This short shaft carries torque sideways through a robot's wrist, from a bevel gear at one end to a spur gear at the other. Each robot has two, so 800 are needed a year.

All distances are from the bevel gears' common apex, outward:
- Bevel gear, 15 mm bore, keyed, its back at 31.5 mm with a 0.5 mm shim behind it. The shaft may start no nearer than 16 mm.
- Ball bearings, 17 mm bore, at 32 to 44 and 74 to 86 mm.
- Lip seal for 22 mm at 56 to 63 mm. The shaft enters it bevel end first.
- Spur gear, 17 mm bore made 0.03 mm under size for a press fit, keyed, at 86 to 102 mm. A cover closes the space at 105 mm.
- Keys are 5 × 5 × 12 mm, let in 3 mm.
- Peak torque 30 N·m, reversing, at up to 3800 rpm, in oil.

The middle is the thickest part, at 22 mm from 44 to 74 mm. Its two ends are the shoulders for the bearings, and the pressed-on gears hold the bearings from outside, so no circlips are needed. Its surface is the seal's running land, induction-hardened and ground. A 20° ramp at the bevel side opens the lip as the shaft goes in.

Outside the bearings the shaft stays at 17 mm for the spur gear and drops to 15 mm for the bevel gear. Both gears are pressed on, with a key each, and the 15 mm seat is 0.03 mm over size.

The 15 mm end is the weakest. Counting only the 12 mm circle left beside the keyway, 30 N·m gives 16 × 30,000 / (π × 12³) = 88 MPa in shear. Tempered 42CrMo4 bears that in both directions.

The shaft runs from 17 to 103 mm, so it ends 2 mm short of the cover. It is turned from bar, and the keyways are milled.

The model, in build123d:

```python
"""Cross shaft."""

import math
from collections import namedtuple
from build123d import *

PITCH = {3: 0.5, 4: 0.7, 5: 0.8, 6: 1, 8: 1.25, 10: 1.5, 12: 1.75, 16: 2, 20: 2.5, 24: 3}
CORE_DRILL = {3: 2.5, 4: 3.3, 5: 4.2, 6: 5, 8: 6.8, 10: 8.5, 12: 10.2, 16: 14, 20: 17.5, 24: 21}
CLEAR = {3: 3.4, 4: 4.5, 5: 5.5, 6: 6.6, 8: 9, 10: 11, 12: 13.5, 16: 17.5, 20: 22, 24: 26}
LEAD = 0.5  # lead-in chamfer
Lead = namedtuple("Lead", "length angle")
EDGE = Lead(LEAD, 45)
LIP_RAMP = Lead(2, 20)
TIGHT = 0.03


def facing(way, origin=(0, 0, 0)):
    """The plane through origin that looks this way. Its first axis is y when it looks along x, else x."""
    normal = Vector(*[(1 if way[0] == "+" else -1) * (way[1] == k) for k in "XYZ"])
    return Plane(origin, x_dir=(0, 1, 0) if way[1] == "X" else (1, 0, 0), z_dir=normal)


def polar(radius, angle):
    return radius * math.cos(math.radians(angle)), radius * math.sin(math.radians(angle))


def rise(lead):
    return round(lead.length * math.tan(math.radians(lead.angle)), 6)


def turned(outline, face=Plane.XY):
    """A body of revolution about the normal of face. outline: (radius, height) or (radius, height, fillet)."""
    with BuildPart() as body:
        with BuildSketch(Plane.XZ):
            add(rounded(outline))
        revolve(axis=Axis.Z)
    return body.part.moved(face.location)


def rounded(outline, radius=0):
    """A face from corners (u, v) or (u, v, fillet)."""
    with BuildSketch() as sketch:
        turn = sum(a[0] * b[1] - a[1] * b[0] for a, b in zip(outline, [*outline[1:], outline[0]]))
        Polygon(*[corner[:2] for corner in outline[:: 1 if turn > 0 else -1]], align=None)
        for corner in outline:
            if size := corner[2] if len(corner) > 2 else radius:
                fillet(sketch.vertices().sort_by_distance((*corner[:2], 0))[0], size)
    return sketch.sketch


def oblong(u0, v0, u1, v1, radius=0):
    return rounded(square(u0, v0, u1, v1), radius)


def prism(sketch, face, low, high):
    """The sketch, laid on face, from height low to high."""
    with BuildPart() as body:
        with BuildSketch(face.offset(low)):
            add(sketch)
        extrude(amount=high - low)
    return body.part


def inset(corners, by):
    """The polygon with each side moved inward."""
    turn = math.copysign(1, sum(a[0] * b[1] - a[1] * b[0] for a, b in zip(corners, [*corners[1:], corners[0]])))
    moved = []
    for before, at, after in zip([corners[-1], *corners], corners, [*corners[1:], corners[0]]):
        a, b = (Vector(p[1] - q[1], q[0] - p[0]).normalized() * turn for p, q in ((before, at), (at, after)))
        moved.append(tuple(Vector(at[:2]) + (a + b) * (by / (1 + a.dot(b))))[:2])
    return moved


def square(u0, v0, u1, v1):
    return [(u0, v0), (u1, v0), (u1, v1), (u0, v1)]


Groove = namedtuple("Groove", "name face d low high bore spots")  # for a circlip in a bore
Boss = namedtuple("Boss", "name face d low high outer")  # a spigot: all between d and outer is cut away
BackFace = namedtuple("BackFace", "name face d low high outer")  # the far side of a flange, from d outward
Flat = namedtuple("Flat", "name face corners low high radius", defaults=(10,))  # u0, v0, u1, v1
Channel = namedtuple("Channel", "name face corners low high radius width")  # for a sealing cord, along an oblong
Drilled = namedtuple("Drilled", "name face d low high spots fit", defaults=([(0, 0)], False))  # fit: reamed
Tapped = namedtuple("Tapped", "name face d low high spots pitch through", defaults=([(0, 0)], None, False))


def core_drill(hole):
    """Diameter and floor of the drilled hole under a thread."""
    pitch = hole.pitch or PITCH[hole.d]
    return round(hole.d - pitch, 2) if hole.pitch else CORE_DRILL[hole.d], hole.low - (0 if hole.through else math.ceil(3 * pitch))


def cutter(f):
    """The solids that a feature takes away."""
    if isinstance(f, Flat):
        return [prism(oblong(*f.corners, f.radius), f.face, f.low, f.high)]
    if isinstance(f, Channel):
        outer, inner = (rounded(inset(square(*f.corners), by), f.radius - by) for by in (-f.width / 2, f.width / 2))
        return [prism(outer - inner, f.face, f.low, f.high)]
    if isinstance(f, BackFace):
        return [turned(square(f.d / 2, f.low, f.outer / 2, f.high), f.face)]
    if isinstance(f, Boss):
        return [turned([(f.d / 2, f.low), (f.outer / 2, f.low), (f.outer / 2, f.high), (f.d / 2 - LEAD, f.high), (f.d / 2, f.high - LEAD)], f.face)]
    outline = [(0, f.low), (f.d / 2, f.low), (f.d / 2, f.high), (0, f.high)]
    if isinstance(f, Tapped) and not f.through:
        d, floor = core_drill(f)
        outline[:1] = [(0, floor), (d / 2, floor), (d / 2, f.low)]
    elif getattr(f, "fit", False):
        lead = getattr(f, "lead", EDGE)
        outline[2:3] = [(f.d / 2, f.high - lead.length), (f.d / 2 + rise(lead), f.high)]
    cut = turned(outline)
    return [cut.moved(f.face.location * Pos(*spot)) for spot in f.spots]


def machine(features):
    """Cuts the features from the part that is being built: faces, then fits, then holes."""
    stage = lambda f: 2 if isinstance(f, (Drilled, Tapped, Groove, Channel)) else int(getattr(f, "fit", False))
    for k in range(3):
        if cuts := [cut for f in features if stage(f) == k for cut in cutter(f)]:
            add(cuts, mode=Mode.SUBTRACT, clean=False)


UP, DOWN, LEFT, RIGHT, FRONT, REAR = (facing(way) for way in ("+Z", "-Z", "+Y", "-Y", "+X", "-X"))  # RIGHT: (x, z); LEFT: (x, -z); FRONT: (y, z); REAR: (y, -z)
MODULE = 2
BACKLASH = 0.1
MITRE_BACK = 32
SIDE_FLOOR = -84
Round = namedtuple("Round", "start outside bore grooves ramps reliefs", defaults=((), (), (), ()))
RELIEF_R = 1.5
Keyway = namedtuple("Keyway", "key d middle")  # closed, in a shaft of diameter d, toward +x
Broached = namedtuple("Broached", "key d low high")  # in a hub, toward +x
Teeth = namedtuple("Teeth", "count low high module backlash", defaults=(MODULE, BACKLASH))
Splined = namedtuple("Splined", "low high")  # through a hub
Key = namedtuple("Key", "width height length in_shaft in_hub")  # DIN 6885 A
DRILLED_D = CLEAR[10]
KEY_5 = Key(5, 5, 12, 3, 2.3)
SPLINE_TEETH = 17
SPLINE_MODULE = 1


def lead_at(steps, k, z, other, side, ramps):
    """A step has a lead-in at each corner that stands out; a drilled screw hole has none."""
    d = steps[k][0]
    stands_out = d > DRILLED_D and (not 0 <= other < len(steps) or side * (d - steps[other][0]) >= 4 * LEAD)
    return next((lead for *corner, lead in ramps if corner == [d, z]), EDGE if stands_out else None)


def contour(start, steps, side, ramps=()):
    """(radius, z) along the outside (side 1) or the bore (side -1)."""
    points, z = [], start
    for k, (d, end) in enumerate(steps):
        for at, way, other in ((z, 1, k - 1), (end, -1, k + 1)):
            lead = lead_at(steps, k, at, other, side, ramps)
            points += [(d / 2 - side * rise(lead), at), (d / 2, at + way * lead.length)][::way] if lead else [(d / 2, at)]
        z = end
    return points


def diameter_at(steps, z):
    return next(d for d, end in steps if z < end)


def in_bore(sizes, d, z):
    """Whether a groove with this floor is cut from the bore."""
    return bool(sizes.bore) and d - diameter_at(sizes.bore, z) < diameter_at(sizes.outside, z) - d


def revolved(sizes):
    end = sizes.outside[-1][1]
    with BuildPart() as body:
        add(turned(contour(sizes.start, sizes.outside, 1, sizes.ramps) + contour(sizes.start, sizes.bore or [(0, end)], -1, sizes.ramps)[::-1]))
        for d, low, high in sizes.grooves:
            middle = (low + high) / 2
            mouth = diameter_at(sizes.bore, middle) - 1 if in_bore(sizes, d, middle) else diameter_at(sizes.outside, middle) + 1
            add(turned(square(d / 2, low, mouth / 2, high)), mode=Mode.SUBTRACT)
        for d, low, high in sizes.reliefs:
            mouth = diameter_at(sizes.outside, (low + high) / 2) / 2 + 0.2
            add(turned([(d / 2, low, RELIEF_R), (mouth, low), (mouth, high), (d / 2, high, RELIEF_R)]), mode=Mode.SUBTRACT)
    return body.part


def tip_d(count, module=MODULE):
    return module * (count + 2)


def flank(count, module, backlash):
    """(radius, half angle of the tooth) up one involute flank, from the root."""
    pitch, pressure = module * count / 2, math.radians(20)
    base, root, tip = pitch * math.cos(pressure), pitch - 1.25 * module, pitch + module
    involute = lambda r: math.sqrt(max(r * r / base**2 - 1, 0)) - math.acos(min(base / r, 1))
    half = (math.pi * module / 2 - backlash) / (2 * pitch) + involute(pitch)
    first = max(base, root)
    return [(r, math.degrees(half - involute(r))) for r in [root] * (root < base - 0.05) + [first + (tip - first) * k / 4 for k in range(5)]]


def spur_outline(count, module=MODULE, backlash=BACKLASH):
    side = flank(count, module, backlash)
    edges = []
    for k in range(count):
        middle, step = 360 * k / count, 360 / count
        up, down = [polar(r, middle - a) for r, a in side], [polar(r, middle + a) for r, a in side[::-1]]
        edges += [Edge.make_spline(up[-5:]), Edge.make_three_point_arc(up[-1], polar(side[-1][0], middle), down[0]), Edge.make_spline(down[:5])]
        edges += [Edge.make_line(*up[:2]), Edge.make_line(*down[-2:])] if len(side) > 5 else []
        edges.append(Edge.make_three_point_arc(down[-1], polar(side[0][0], middle + step / 2), polar(side[0][0], middle + step - side[0][1])))
    return Face(Wire(edges))


def spline_corners():
    """The outline of the broach for a splined hub."""
    side = flank(SPLINE_TEETH, SPLINE_MODULE, 0)
    side.append((side[-1][0] + 0.2, side[-1][1]))
    return [polar(r, 360 * k / SPLINE_TEETH + a) for k in range(SPLINE_TEETH) for r, a in [(r, -a) for r, a in side] + side[::-1]]


def key_body(key, d, middle):
    with BuildPart() as body:
        with BuildSketch(FRONT.offset(d / 2 - key.in_shaft)):
            with Locations((0, middle)):
                SlotOverall(key.length, key.width, rotation=90)
        extrude(amount=key.height)
    return body.part


def shaft_piece(sizes, *features):
    """A turned piece with its teeth, keyways and milled features."""
    with BuildPart() as piece:
        add(revolved(sizes))
        for f in features:
            if isinstance(f, Keyway):
                add(key_body(*f), mode=Mode.SUBTRACT)
            elif isinstance(f, Broached):
                add(prism(oblong(0, -f.key.width / 2, f.d / 2 + f.key.in_hub, f.key.width / 2), UP, f.low, f.high), mode=Mode.SUBTRACT)
            elif isinstance(f, Teeth):
                add(prism(Face(Wire.make_circle(tip_d(f.count, f.module) / 2 + 1), [spur_outline(f.count, f.module, f.backlash).outer_wire()]), UP, f.low, f.high), mode=Mode.SUBTRACT, clean=False)
            elif isinstance(f, Splined):
                add(prism(rounded(spline_corners()), UP, f.low, f.high), mode=Mode.SUBTRACT, clean=False)
            else:
                machine([f])
    return piece.part


SMALL_BEARING = (17, 40, 12)
QUILL_SEAL = (22, 32, 7)
MITRE_BORE = 15
MITRE_SEAT = MITRE_BACK + SMALL_BEARING[2]
MITRE_TOE, MITRE_KEY = 17, MITRE_BACK - 7
QUILL_END = -SIDE_FLOOR + 2
SIDE_GEAR_HIGH = 102
QUILL_SEAT = QUILL_END - SMALL_BEARING[2]
CROSS_SHAFT = Round(MITRE_TOE, [(MITRE_BORE + TIGHT, MITRE_BACK), (SMALL_BEARING[0], MITRE_SEAT), (QUILL_SEAL[0], QUILL_SEAT), (SMALL_BEARING[0], SIDE_GEAR_HIGH + 1)], ramps=[(QUILL_SEAL[0], MITRE_SEAT, LIP_RAMP)])
CROSS_SHAFT_CUTS = [Keyway(KEY_5, MITRE_BORE, MITRE_KEY), Keyway(KEY_5, SMALL_BEARING[0], SIDE_GEAR_HIGH - 7)]

result = shaft_piece(CROSS_SHAFT, *CROSS_SHAFT_CUTS)
```
